- The rotating bar of a gluing machine's level axis: long or small work is held on it and turned 180° either way at 360°/s.
- Datum: y from the front face of the rear bearing, forward negative.
- Bearings: 12 mm bore, 8 mm wide, at y 0 to 8 (this one locates the bar) and at y -279.5 to -271.5 (free to shift 0.5 mm either way).
- Coupling: 12 mm bore, gripping from y 46 to 60 with a set screw at y 53.
- Home flag: M3 screws at y 19 and 25.5, on a seat 5 mm from the axis.
- Nest plate: M4 screws at y -54 and -26, its face 7 mm from the axis. Opposite it lies a magnetic strip, 10 x 254 x 1.5 mm, from y -262 to -8.
- Work 0.5 kg; peak torque 1.2 N·m. Glue is wiped off with solvent.
- 300 a year.

Solvent wipes away the oil that would keep plain steel from rusting, and the piece is mostly lathe work, so I choose free-cutting 303 stainless. It is turned from 18 mm bar, 340 mm long, milled, and the journals are ground last so that they run true. That takes a 60° centre, 2.5 mm deep, in both ends: with one in the rear end alone, the bar couldn't be held between centres.

Two flats, 14 mm apart, seat the nest on one side and the magnetic strip on the other. The strip lies in a bed 1.5 mm deep, flush with its flat. With 12.5 mm of height left, 0.5 kg at mid-span bends the bar less than 0.01 mm.

The rear bearing sits between a 16 mm shoulder and a circlip groove at y 8. The front shoulder is at y -271.5, so that bearing can follow the bar as it warms.

Behind the circlip are two short flats, 5 mm from the axis: one for the flag, one for the coupling's set screw. An 11 mm core remains, and 1.2 N·m gives it about 5 MPa, before allowing for the flag's screw holes.

The model, in FreeCAD:

```python
"""Spindle. Its axis is z, which runs the same way as the brief's y; the brief's y 0 lies at z = 226. Here +y is the side that carries the nest. On the other side a magnetic strip holds long work."""

import math
import FreeCAD as App
import Part
from FreeCAD import Vector

PITCH = {3: 0.5, 4: 0.7, 5: 0.8, 6: 1.0}
FLAG_TAB = 21
FLAG_HOLES = (10.5, 17)
R_BASE_Y = (-54, 380)
R_PLATE_T = 12
HEAD_Y = 222
BEARING_BORE = 12
BEARING_W = 8
BEARING_FLOAT = 0.5  # the front bearing's outer ring may move so far either way
SPINDLE_D, SPINDLE_FLATS, SPINDLE_NECK, SPINDLE_END = 18, 14, 16, 286
COUPLING_Y = (272, 304)
R_FLAG_Y, R_FLAG_FLAT = 262, 5
NEST_SCREW_Y = (172, 200)
MAGNET_W, MAGNET_T, MAGNET_Y = 10, 1.5, (-36, 218)


def pair(v, middle=0):
    return (middle - v, middle + v)


def Block(xs, ys, zs):
    """A box between two values on each axis."""
    return Part.makeBox(*(abs(v[1] - v[0]) for v in (xs, ys, zs)), Vector(min(xs), min(ys), min(zs)))


def Turned(points):
    """A body of revolution about z through (diameter, z) points."""
    corners = [Vector(0, d / 2, z) for d, z in points]
    face = Part.Face(Part.makePolygon(corners + corners[:1]))
    return face.revolve(Vector(0, 0, 0), Vector(0, 0, 1), 360)


def Drilled(*steps):
    """A hole down from the face, in steps of (diameter, depth); it ends in the drill's point."""
    line, top = [(0, 0)], 0
    for d, depth in steps:
        line += [(d, -top), (d, -depth)]
        top = depth
    return Turned(line + [(0, -top - steps[-1][0] / 2 * math.tan(math.radians(20)))])


def Tapped(m, depth, y, z):
    """A blind metric thread in a face at y that looks to +y; it is drilled three pitches deeper."""
    hole = Drilled((m, depth), (m - PITCH[m], depth + 3 * PITCH[m]))
    hole.Placement = App.Placement(Vector(0, y, z), App.Rotation(Vector(1, 0, 0), -90))
    return hole


REAR_BEARING_Y = HEAD_Y + R_PLATE_T - BEARING_W
SPINDLE_SHOULDERS = (R_BASE_Y[0] + BEARING_W + BEARING_FLOAT, REAR_BEARING_Y)
SPINDLE_BAR = (SPINDLE_SHOULDERS[0] + 4, SPINDLE_SHOULDERS[1] - 3)
CIRCLIP_Y, CIRCLIP_ROOT, CIRCLIP_GROOVE = REAR_BEARING_Y + BEARING_W, 11.5, 1.1  # DIN 471
MAGNET_BED = (MAGNET_W + 0.2, MAGNET_Y[1] - MAGNET_Y[0] + 6.6, 3.3)  # width, length, corners
R_FLAT_Y, CENTRE_DEPTH = (R_FLAG_Y - FLAG_TAB - 1, R_FLAG_Y + 1), 2.5
SPINDLE_FRONT = [(BEARING_BORE - 1, R_BASE_Y[0]), (BEARING_BORE, R_BASE_Y[0] + 0.5), (BEARING_BORE, SPINDLE_SHOULDERS[0]), (SPINDLE_NECK, SPINDLE_SHOULDERS[0]), (SPINDLE_NECK, SPINDLE_BAR[0] - 1), (SPINDLE_D, SPINDLE_BAR[0])]
SPINDLE_REAR = [(BEARING_BORE - 1, SPINDLE_END), (BEARING_BORE, SPINDLE_END - 0.5), (BEARING_BORE, SPINDLE_SHOULDERS[1]), (SPINDLE_NECK, SPINDLE_SHOULDERS[1]), (SPINDLE_NECK, SPINDLE_BAR[1] + 1), (SPINDLE_D, SPINDLE_BAR[1])]

(front, rear), j = SPINDLE_SHOULDERS, BEARING_BORE
centre = 2 * CENTRE_DEPTH * math.tan(math.radians(30))  # one in each end, to grind the journals between
spindle = Turned([(0, R_BASE_Y[0] + CENTRE_DEPTH), (centre, R_BASE_Y[0]), *SPINDLE_FRONT, *SPINDLE_REAR[::-1], (centre, SPINDLE_END), (0, SPINDLE_END - CENTRE_DEPTH)])
spindle = spindle.cut(Turned([(CIRCLIP_ROOT, CIRCLIP_Y), (SPINDLE_D, CIRCLIP_Y), (SPINDLE_D, CIRCLIP_Y + CIRCLIP_GROOVE), (CIRCLIP_ROOT, CIRCLIP_Y + CIRCLIP_GROOVE)]))
for s in (-1, 1):
    spindle = spindle.cut(Block(pair(SPINDLE_D), (s * SPINDLE_FLATS / 2, s * SPINDLE_D), (front - 1, rear + 1)))
spindle = spindle.cut(Block(pair(j), (R_FLAG_FLAT, j), R_FLAT_Y))
spindle = spindle.cut(Block(pair(j), (-R_FLAG_FLAT, -j), (COUPLING_Y[0], SPINDLE_END)))  # for the coupling's set screw

width, length, corner = MAGNET_BED
bed = Block(pair(width / 2), (-SPINDLE_FLATS / 2, -SPINDLE_FLATS / 2 + MAGNET_T), pair(length / 2, sum(MAGNET_Y) / 2))
bed = bed.makeFillet(corner, [e for e in bed.Edges if e.BoundBox.YLength > MAGNET_T / 2])
spindle = spindle.cut(bed)

for z in NEST_SCREW_Y:
    spindle = spindle.cut(Tapped(4, 7, SPINDLE_FLATS / 2, z))
for v in FLAG_HOLES:
    spindle = spindle.cut(Tapped(3, 5.5, R_FLAG_FLAT, R_FLAG_Y - v))

result = spindle
Part.show(result)
```
